900 a year: the serving trays of a delivery robot, three in each, all to be alike. Each carries 15 kg of plates and must keep spills and sliding glasses on board.

Origin in the middle of the tray, y forward. Side tubes stand 336.9 mm apart, and a crossbar limits the rear at y -246. Each tray lies on two flat cross supports, 30 mm wide. The rear one runs from y -245 to -215 and has 4.5 mm holes at x ±130, y -225. The front one ends at y 28 under the top tray, 144 under the middle and 214 under the lowest. It only carries; the rear one must also hold the tray down when the load stands forward. Over the rear of the top tray, the robot's head leaves 20 mm above the supports. The tray is wiped many times a day, and its weight sits high on a robot that must not tip.

The top tray decides the section, since it reaches 217 mm past its front support. With 15 kg spread evenly, 65 N acts there at a mean lever of 108 mm, or 7 N m. A flat sheet would droop. With a 19 mm rim the section modulus is about 330 mm³ and the stress about 21 MPa. The rim also stops glasses, and passes under the head with 1 mm to spare.

I press the tray in one stroke from 1.52 mm aluminium 5052-H32. At 900 a year a die pays, and a drawn pan has no corner seams to leak or weld. In steel of this thickness each tray would weigh about 1.5 kg more, high up.

It measures 335 x 490 mm, which leaves about 1 mm at the tubes and the crossbar. Corners of R12 and an inside floor radius of 3.1 mm draw well and wipe clean. Two 4 mm holes at the rear take flush M4 studs, so the floor stays smooth.

The part in build123d (millimetres):

```python
"""Tray."""

from build123d import *

TRAY = (335, 490, 19)
TRAY_T = 1.52
TRAY_CORNER = 12
TRAY_ROUND = 3.1
SUPPORT_Y = -240
TRAY_STUDS = (260, 15)


def pair(x, y=0):
    """A point and its mirror image."""
    return [(x, y), (-x, y)]


TRAY_STUD_HOLES = pair(TRAY_STUDS[0] / 2, SUPPORT_Y + TRAY_STUDS[1])

with BuildPart() as tray:
    with BuildSketch():
        RectangleRounded(*TRAY[:2], TRAY_CORNER)
    extrude(amount=TRAY[2])
    fillet(tray.edges().group_by(Axis.Z)[0], TRAY_ROUND + TRAY_T)
    offset(amount=-TRAY_T, openings=tray.faces().sort_by(Axis.Z)[-1])
    with Locations(*TRAY_STUD_HOLES):
        Hole(2)  # flush clinch studs M4

result = tray.part
```
